Body of an underwater thruster motor. It is filled with oil that follows the sea's pressure, so inside and outside pressure are equal. Distances are from the propeller end.

1. The end caps' shoulders are 96 mm apart. Each cap has an O-ring spigot 11 mm long for a 40 mm bore.
2. The stator is 38 mm across, is bonded in and lies from 20 to 50 mm. Its windings, 35 mm across, stand out 5 mm at each end.
3. A bearing plate 38.94 mm across is bonded in, with its face at 58 mm. It goes in from the far end, after the stator.
4. Rotor and both bearings must run true to the stator.
5. Two 3 mm wires run along the outside, 24.3 mm from the axis.
6. The motor's heat, roughly 20 W, goes into the water through this wall.
7. Sea water; 600 a year.

Everything inside has to share one axis, so the body is a single turned tube of 6061-T6 with a stepped bore. The bores widen from the middle toward each end: the stator goes in from the propeller end, the bearing plate from the other.

Between them stays a rib of 37 mm bore, from 50 to 58 mm. Its two shoulders set the depth of stator and plate, and the windings pass through it with 1 mm all round.

The stator's seat is 38.06 mm, which leaves a thin, even bond that carries heat well. The plate's seat is 39 mm.

The outside is 45 mm, so the wires clear it by 0.3 mm. At the 40 mm seal bores that leaves a 2.5 mm wall. With equal pressure on both sides, it only has to stand handling. Each seal bore is 12 mm deep, with a tapered mouth that eases the O-ring in.

Hard anodising protects it, seal bores included. The seats of stator and plate are masked: the coat would narrow each by about 0.04 mm, and leave only 0.02 of the 0.06 mm meant for its bond.

CAD program (build123d, mm):

```python
"""Motor tube."""

from build123d import *

BODY_D, BODY_L, BODY_SEAT, BODY_BORE = 45, 96, 40, 37
STATOR_D = 38
STATOR_Z = -50
CARRIER_D = 39
CARRIER_Z = -58
SPIGOT_L = 11


def half_section(*points):
    """The sketch of a turned shape, from (radius, z) corners; a third number rounds the corner."""
    with BuildSketch(Plane.XZ) as section:
        with BuildLine():
            Polyline(*[p[:2] for p in points], close=True)
        make_face()
        for r, z, radius in (p for p in points if len(p) == 3):
            fillet(section.vertices().sort_by_distance((r, z, 0))[0], radius)
    return section.sketch


STATOR_SEAT = STATOR_D + 0.06

r, seat, deep = BODY_D / 2, BODY_SEAT / 2, SPIGOT_L + 1
with BuildPart() as tube:
    revolve(half_section(
        (r, -0.4), (r - 0.4, 0), (seat + 0.55, 0), (seat, -1.5), (seat, -deep), (STATOR_SEAT / 2, -deep - 1.5), (STATOR_SEAT / 2, STATOR_Z),
        (BODY_BORE / 2, STATOR_Z), (BODY_BORE / 2, CARRIER_Z), (CARRIER_D / 2, CARRIER_Z), (CARRIER_D / 2, deep + 1 - BODY_L), (seat, deep - BODY_L),
        (seat, 1.5 - BODY_L), (seat + 0.55, -BODY_L), (r - 0.4, -BODY_L), (r, 0.4 - BODY_L)))

result = tube.part
```
